A belt case on a linear slider is open at the rear, and needs a lid that keeps dust and fingers out and comes off for belt changes.

The case has a recess for it: 130.7 by 59.2 mm at the seat, 1.5 mm deep, with 1.7 mm corners. From the recess's centre, four M3 threads lie at ±38 mm across and ±25 mm up. Behind the seat, a turning shaft end comes within 1 mm, so nothing may reach inward. The outside should end flush with the rim, apart from the screw heads.

There is no load beyond a hand leaning on it. The case is painted cast aluminium and the lid should match. Indoor use, 6,000 a year.

The recess and the shaft behind it ask for a flat sheet 1.5 mm thick: flush outside, and with no flange or rib inside.

Aluminium 5052-H32 takes the same paint as the case. Holes and outline are blanked in one stroke, so they stay true to each other at no extra cost.

The plate is 130.1 by 58.6 mm and leaves 0.3 mm all round at the seat. That absorbs the casting's spread and the paint, and the seat behind still closes the gap to dust. The corners are 1.5 mm.

Four 3.4 mm holes clear the M3 screws. No gasket is fitted, since only dry dust has to stay out.

CAD program (CadQuery, mm):

```python
"""Cover plate. Closes the belt case from behind

The recess's centre is at x = -31.25, y = 31.5; z runs from the outer face inward to the seat.
"""

import cadquery as cq

CLEAR = {2: 2.4, 3: 3.4, 4: 4.5}
CORNERS = ((1, -1), (1, 1), (-1, 1), (-1, -1))
BODY_W = 70
CASE_BOTTOM = 1
CASE_TOP = 62
CASE_R = 2.5
PLATE_W = 132.5
PLATE_X = (BODY_W - PLATE_W) / 2
PLATE_FLARE = 0.4
CASE_Z, CASE_H = (CASE_TOP + CASE_BOTTOM) / 2, CASE_TOP - CASE_BOTTOM
LID_T = 1.5
LID_LIP = 1.2
LID_PLAY = 0.4
LID_SCREWS = [(PLATE_X + sx * 38, CASE_Z + sy * 25) for sx, sy in CORNERS]


def case_rim(inset=0.0):
    """Width, height and corner radius of the belt case at its open rim, where its draft makes it widest."""
    grow = PLATE_FLARE - inset
    return PLATE_W + 2 * grow, CASE_H + 2 * grow, max(CASE_R + grow, 1.5)


width, height, radius = case_rim(LID_LIP + LID_PLAY)

lid = (
    cq.Workplane("XY")
    .moveTo(PLATE_X, CASE_Z)
    .rect(width, height)
    .extrude(LID_T)
    .edges("|Z")
    .fillet(radius)
    .faces(">Z")
    .workplane(origin=(0, 0, LID_T))
    .pushPoints(LID_SCREWS)
    .hole(CLEAR[3])
)

result = lid
```
